- Holds a code reader beside the column of a cleanroom robot, where the arm shows it each plate.
- Column: upright stainless tube, 127 mm outside. Its axis is the datum.
- Reader: 50 x 50 mm, 48 mm high, 0.14 kg, centred 98 mm from the axis. Two M4 threads in its underside lie 11 mm to each side of its middle.
- Someone may lean on the outer edge with 200 N; it mustn't stay bent.
- Wiped with alcohol and peroxide, so no pockets and no sharp corners.
- One per robot, 100 a year.

The reader weighs next to nothing; the leaning hand sizes this part. It is a flat tongue of 316, as wide as the reader and ending flush with it, 123 mm from the axis.

From the tube's surface to that edge is 59.5 mm, so 200 N makes 11.9 N m. In 3.04 mm sheet, 50 mm wide, that is about 155 MPa, under the steel's yield of about 205. In 1.5 mm sheet it would be four times as much and the shelf would stay bent.

The laser cuts everything in one go: outline, two 4.5 mm holes and the hollow back edge of 63.5 mm radius, which meets the tube along its whole width for the weld. The outer corners are rounded to 12 mm. With no rib or fold, both faces wipe clean.

The model, in build123d:

```python
"""Reader shelf."""

from build123d import *

PLATE = 3.04
CLEAR = {2: 2.4, 2.5: 2.9, 3: 3.4, 4: 4.5, 5: 5.5, 6: 6.6, 8: 9, 10: 10.5}
PEDESTAL_D = 127
READER_R = 98
READER = (50, 50, 48)
UP, DOWN = (Align.CENTER, Align.CENTER, Align.MIN), (Align.CENTER, Align.CENTER, Align.MAX)
CUT = Mode.SUBTRACT
SIDES = (1, -1)


def outline(points, plane=Plane.XY):
    """A face through (u, v); a third number breaks that corner, a negative one rounds it."""
    flat, path, rounds = [Vector(*p[:2]) for p in points], [], []
    for k, (p, here) in enumerate(zip(points, flat)):
        size = p[2] if len(p) > 2 else 0
        if size > 0:
            path += [here + (flat[n % len(flat)] - here).normalized() * size for n in (k - 1, k + 1)]
        else:
            path.append(here)
            rounds += [(here, -size)] * (size < 0)
    if sum(a.X * b.Y - b.X * a.Y for a, b in zip(path, path[1:] + path[:1])) < 0:
        path.reverse()
    face = Face(Wire.make_polygon(path))
    for here, radius in rounds:
        face = face.fillet_2d(radius, [face.vertices().sort_by_distance(here)[0]])
    return plane * face


def hole(d, depth):
    Cylinder(d / 2, depth, align=DOWN, mode=CUT)


with BuildPart() as part:
    extrude(outline([(40, -READER[1] / 2), (READER_R + READER[0] / 2, -READER[1] / 2, -12), (READER_R + READER[0] / 2, READER[1] / 2, -12), (40, READER[1] / 2)]), PLATE)
    Cylinder(PEDESTAL_D / 2, PLATE, align=UP, mode=CUT)
    with Locations(*[(READER_R, side * (READER[1] / 2 - 14), PLATE) for side in SIDES]):
        hole(CLEAR[4], PLATE)

result = part.part
```
